An upright solvent pump hangs its cylinder from this part, which sits on top of two tie rods and is held to a sheet wall.

Positions are from the pump's axis and the top of the tie rods.

- Tie rods: 10 mm, 22.5 mm to each side along the wall, with M5 threads 12 mm deep in their ends.
- Cylinder: a 32 mm shoulder level with the rods' top, and above it an 18 mm neck, 19 mm long, with a fitting in its top. M3 threads in the shoulder, 12.5 mm to each side in line with the rods.
- The cylinder's ram is guided from below by other parts, so the cylinder must be able to settle in line with it before it is fixed.
- Wall: 30 mm from the axis, with holes for M4 screws 12 mm to each side, 5 mm up.
- Force from the cylinder: 434 N, up or down.
- The neighbouring pump is 65 mm away along the wall.
- 1200 a year.

The cylinder pushes and pulls with 434 N between two rods 45 mm apart. Even if all of that acted on the axis, a 10 mm plate would see 217 N x 22.5 mm over 692 mm³, or 7 MPa, at the section through its centre hole. So 6061 aluminium is ample, milled with its outline and through holes in one set-up.

The cylinder's neck passes an 18.5 mm hole with 0.25 mm to spare all round, and its M3 screws pass 3.4 mm holes. The cylinder can therefore shift 0.2 mm and find the ram's line before the screws are tightened. Its shoulder bears on the underside, which keeps it square.

Recesses of 5 mm sink the M5 heads flush and leave 5 mm of plate beneath them.

At 60 mm square, one edge lies on the wall and 5 mm stay free to the next pump. That edge has two M4 threads, 8 mm deep at mid-thickness, with 3 mm of metal above and below.

The part in OpenSCAD (millimetres):

```openscad
// Head plate.

$fn = 96;
eps = 0.01;

M4 = 4;
M4_PITCH = 0.7;
M4_CORE = 3.3;
CLEAR_M3 = 3.4;
CLEAR_M5 = 5.5;
PLATE = 60;
PLATE_R = 2;
HEAD_PLATE_T = 10;
ROD_GRIP = 5;
ROD_HEAD_D = 9.5;
ROD_Y = [-22.5, 22.5];
PUMP_SCREWS = [-12, 12];
PUMP_SCREW_DEPTH = 8;
BARREL_SCREWS = [-12.5, 12.5];
SPIGOT_D = 18;

// A hole up from the origin, open at its start.
module hole(d, depth) {
    translate([0, 0, -eps])
        cylinder(d = d, h = depth + eps);
}

module tapped(size, pitch, core, depth) {
    hole(size, depth);
    hole(core, depth + 3 * pitch);
}

module pad(w, h, r, depth) {
    linear_extrude(depth)
        offset(r = r)
            square([w - 2 * r, h - 2 * r], center = true);
}

module pump_plate(thickness) {
    difference() {
        pad(PLATE, PLATE, PLATE_R, thickness);

        // Rod holes, counterbored from the top
        for (y = ROD_Y)
            translate([0, y, thickness])
                rotate([180, 0, 0]) {
                    hole(ROD_HEAD_D, thickness - ROD_GRIP);
                    hole(CLEAR_M5, thickness + eps);
                }

        // Pump screws, tapped into the side
        for (y = PUMP_SCREWS)
            translate([-PLATE / 2, y, thickness / 2])
                rotate([0, 90, 0])
                    tapped(M4, M4_PITCH, M4_CORE, PUMP_SCREW_DEPTH);
    }
}

difference() {
    pump_plate(HEAD_PLATE_T);

    hole(SPIGOT_D + 0.5, HEAD_PLATE_T + eps);

    for (y = BARREL_SCREWS)
        translate([0, y, 0])
            hole(CLEAR_M3, HEAD_PLATE_T + eps);
}
```
